- Joins a welding torch's mount to a robot's tool flange, and insulates one from the other: the mount is at welding voltage, up to 100 V.
- Datum: the flange's face, x outward along its axis.
- Flange: 70 mm across, bore 44, six M4 threads on 56 mm, 4 mm dowel at radius 28 between two of them.
- Mount: 68 mm spigot from x = 18 to its shoulder at x = 36; four radial M4 threads at x = 27, every 90°.
- A loose insulating disc, 3 mm thick, lies under the spigot.
- A 26 mm cable passes through the middle.
- Behind the flange's face, at x = −2, stands the wrist's fixed end, 108 mm across, with an oil seal 80 mm across and, on one side, a lobe that reaches 64 mm from the axis.
- Load: 30 N at the wire, 410 mm out. Spatter.
- 400 a year.

Insulation, heat from spatter and a 30 × 0.41 = 12 N m knock together suggest phenolic laminate. The knock puts only 12.3 / (3 × 0.028) = 146 N on the worst flange screw. The part is round, so I turn it from laminate tube, then drill it.

A 43.85 mm spigot, 3 mm long, centres it in the flange. The first 8 mm are 106 mm across, which shields the seal and most of the wrist's end from spatter; the end's rim stands out 1 mm beyond it, and the lobe 11 mm. From there it tapers to 94 mm round the mount.

No metal may bridge the two sides. The six flange screws clamp 8 mm of laminate and sit in counterbores, with their heads 3 mm below the recess's floor at x = 15, and the disc then covers them. The radial screws reach only the mount; their heads are sunk 5 mm in the 13 mm wall. A 38 mm bore leaves the cable 6 mm all round.

The part in CadQuery (millimetres):

```python
"""Torch adapter. Insulates the torch from the arm.

It is built along z, which is the brief's x: the flange's face lies at z = 110.
"""

import math
import cadquery as cq

FLANGE_X = 110  # the tool flange's face, from the program's origin
LEAD_IN = 0.8
DRILL_POINT = 118
M4_CLEARANCE, M4_SUNK = 4.5, 8

SPIGOT = 3
TOOL_BORE = 44
ADAPTER_TO, ADAPTER_RECESS, ADAPTER_BORE, ADAPTER_SPIGOT = 146, 128, 38, TOOL_BORE - 0.15
DISC_THICK = 3
ADAPTER_FLOOR = ADAPTER_RECESS - DISC_THICK
TOOL_CIRCLE = 56  # hollow tool flange: six M4 on 56, and a dowel
TOOL_SEAT = FLANGE_X + 8
DOWEL_D, DOWEL_DEPTH = 4, 7
SENSOR_SPIGOT = 68
SENSOR_Z = 137
SENSOR_SEAT = 42  # radius at which the sensor screws' heads bear

bore, spigot, recess = ADAPTER_BORE / 2, ADAPTER_SPIGOT / 2, SENSOR_SPIGOT / 2
spigot_end = FLANGE_X - SPIGOT

ADAPTER_SECTION = [
    (bore, spigot_end + 0.5), (bore + 0.5, spigot_end),
    (spigot - 0.5, spigot_end), (spigot, spigot_end + 0.5),
    (spigot, FLANGE_X),
    (53 - 1, FLANGE_X), (53, FLANGE_X + 1),
    (53, FLANGE_X + 8),
    (47, ADAPTER_RECESS + 2),
    (47, ADAPTER_TO - 1), (47 - 1, ADAPTER_TO),
    (recess + LEAD_IN, ADAPTER_TO), (recess, ADAPTER_TO - LEAD_IN),
    (recess, ADAPTER_FLOOR),
    (bore + 0.5, ADAPTER_FLOOR), (bore, ADAPTER_FLOOR - 0.5),
]

adapter = (
    cq.Workplane("XZ")
    .polyline(ADAPTER_SECTION)
    .close()
    .revolve(360, (0, 0, 0), (0, 1, 0))
)

# tool screws, sunk from the recess's floor
adapter = (
    adapter.copyWorkplane(cq.Workplane("XY", origin=(0, 0, ADAPTER_FLOOR)))
    .polarArray(TOOL_CIRCLE / 2, 0, 360, 6)
    .cboreHole(M4_CLEARANCE, M4_SUNK, ADAPTER_FLOOR - TOOL_SEAT)
)

# tool dowel, reamed from the flange's face
dowel_point = DOWEL_D / 2 / math.tan(math.radians(DRILL_POINT / 2))
dowel_hole = (
    cq.Workplane("XZ", origin=(0, TOOL_CIRCLE / 2, FLANGE_X))
    .polyline([(0, -1), (DOWEL_D / 2, -1), (DOWEL_D / 2, DOWEL_DEPTH), (0, DOWEL_DEPTH + dowel_point)])
    .close()
    .revolve(360, (0, 0, 0), (0, 1, 0))
)
adapter = adapter.cut(dowel_hole)

# sensor screws, radially through the rim
for a in (0, 90, 180, 270):
    c, s = math.cos(math.radians(a)), math.sin(math.radians(a))
    start = SENSOR_SEAT + 6
    side = cq.Plane(origin=(start * c, start * s, SENSOR_Z), xDir=(0, 0, 1), normal=(c, s, 0))
    adapter = (
        adapter.copyWorkplane(cq.Workplane(side))
        .pushPoints([(0, 0)])
        .cboreHole(M4_CLEARANCE, M4_SUNK, 6, depth=15)
    )

result = adapter
```
